- Female half of a pressure washer's quick coupling. Water at 250 bar and 50 °C, outdoors; 5,000 a year.
- Datum: rear face, against the outlet barrel's shoulder.
- Barrel: G3/8 male thread, 11 mm long, with a 14 x 2 mm O-ring in a 14.6 mm groove at its root, 2.65 mm wide. A 10.4 mm injector inside it must be held at 11.3 mm.
- The hose's plug needs a 14.4 mm socket with its floor at 13 mm, and a 13.5 x 2 mm O-ring in the socket's wall to seal it. Six 3.5 mm balls lock it at 24 mm, reaching in to 6.55 mm from the axis, and must not fall in when it is out.
- A sleeve slides outside: 20.15 mm bore over the balls, 22.15 mm at its tail. It rests with its tail at 12.5 mm and pulls back 4 mm to a stop.
- Sleeve spring: 21.9 mm outside, 0.9 mm wire, standing at 14 mm. A 1.2 mm wire ring at 27 mm retains the sleeve.

Pressure pushes the plug out with 25 MPa x 163 mm² = 4.1 kN, about 0.7 kN on each ball. I turn the body from 22 mm hexagon bar in 303 stainless, which bears the balls and the weather.

The rear bore has a 17.8 mm counterbore over the barrel's O-ring, then the G3/8 thread. A web with an 8 mm hole follows: its rear side holds the injector at 11.3 mm and its front is the socket's floor. A 17.2 mm groove from 14 to 16.65 mm takes the plug's O-ring. The wall there is thinnest, 1.4 mm. Pressure acts on the full 17.2 mm, which puts 71 MPa along it and 154 MPa round it.

The ball holes are drilled from outside at 3.6 mm. They stop as the drill's point breaks through, which leaves a lip that holds the balls.

Outside, a 21.9 mm shoulder guides the sleeve's tail and seats the spring. The hexagon's end at 8.5 mm is the sleeve's stop, and a groove at 27 mm takes the wire ring.

CAD program (CadQuery, mm):

```python
"""Coupler body."""

import math
import cadquery as cq

G38 = (16.66, 1.337)
LEAD = 0.5  # lead-in of a bore that a seal is pushed into: on the radius


def turned(outline):
    """The solid inside a turned outline of (d, z) points."""
    points = [(0, outline[0][1]), *[(d / 2, z) for d, z in outline], (0, outline[-1][1])]
    return cq.Workplane("XZ").polyline(points).close().revolve(360, (0, 0), (0, 1))


def hole(d, depth):
    """A drilled hole down from the origin, with the drill's point."""
    points = [(0, 0), (d / 2, 0), (d / 2, -depth), (0, -depth - 0.3 * d)]
    return cq.Workplane("XZ").polyline(points).close().revolve(360, (0, 0), (0, 1))


BARREL_END = 47
OUTLET_END = BARREL_END + 11
OUTLET_GROOVE = (14.6, 2.65)  # O-ring at the root of the outlet's thread
POPPET_END, POPPET_LIFT = 24, 4.5
INJECTOR_Z = (POPPET_END + POPPET_LIFT, OUTLET_END + 0.3)
COUPLER_HEX, COUPLER_D, COUPLER_L, SOCKET_D = (22, 8.5), 20, 29.5, 14.4
COUPLER_FLOOR, COUPLER_STEP, PLUG_SEAL = INJECTOR_Z[1] - BARREL_END, 13, (17.2, 14, 16.65)
BALL_Z = 24
BALLS = 6
SNAP_Z = 27
SNAP_WIRE = 1.2
SNAP_GROOVE = 1.3
SLEEVE_GUIDE = (21.9, 14)  # the sleeve's tail runs on this shoulder, and the spring stands on it
HEX_CORNERS, HEX_BEVEL = 24.9, 1.0  # the hexagon's corners are turned off at 30 degrees
COUPLER = [
    (COUPLER_HEX[0] - 0.5, 0),
    (HEX_CORNERS, HEX_BEVEL),
    (HEX_CORNERS, COUPLER_HEX[1] - HEX_BEVEL),
    (SLEEVE_GUIDE[0], COUPLER_HEX[1]),
    SLEEVE_GUIDE,
    (COUPLER_D, SLEEVE_GUIDE[1]),
    (COUPLER_D, SNAP_Z - SNAP_GROOVE / 2),
    (COUPLER_D - SNAP_WIRE, SNAP_Z - SNAP_GROOVE / 2),
    (COUPLER_D - SNAP_WIRE, SNAP_Z + SNAP_GROOVE / 2),
    (COUPLER_D, SNAP_Z + SNAP_GROOVE / 2),
    (COUPLER_D, COUPLER_L - 0.4),
    (COUPLER_D - 0.8, COUPLER_L),
]
COUPLER_BORE = [
    (17.8 + 2 * LEAD, 0),
    (17.8, LEAD),
    (17.8, OUTLET_GROOVE[1]),
    (G38[0], OUTLET_GROOVE[1]),
    (G38[0], COUPLER_FLOOR - 2),
    (17, COUPLER_FLOOR - 2),
    (17, COUPLER_FLOOR),
    (8, COUPLER_FLOOR),
    (8, COUPLER_STEP),
    (SOCKET_D, COUPLER_STEP),
    (SOCKET_D, PLUG_SEAL[1]),
    (PLUG_SEAL[0], PLUG_SEAL[1]),
    (PLUG_SEAL[0], PLUG_SEAL[2]),
    (SOCKET_D, PLUG_SEAL[2]),
    (SOCKET_D, COUPLER_L - 0.5),
    (SOCKET_D + 1, COUPLER_L),
]
DIMPLE, DIMPLE_Z = (3, 0.2), 5.5  # in the top flat of the hexagon
BALL_HOLE = (3.6, 2.75)  # the drill's point leaves a lip that keeps the ball in

hexagon = cq.Workplane("XY").polygon(6, COUPLER_HEX[0] / math.cos(math.pi / 6)).extrude(COUPLER_L)
body = turned(COUPLER).cut(turned(COUPLER_BORE)).intersect(hexagon)

ball_hole = hole(*BALL_HOLE).rotate((0, 0, 0), (0, 1, 0), 90).translate((COUPLER_D / 2, 0, BALL_Z))
for k in range(BALLS):
    body = body.cut(ball_hole.rotate((0, 0, 0), (0, 0, 1), 360 * k / BALLS))

dimple = hole(*DIMPLE).rotate((0, 0, 0), (1, 0, 0), -90).translate((0, COUPLER_HEX[0] / 2, DIMPLE_Z))
body = body.cut(dimple)

result = body
```
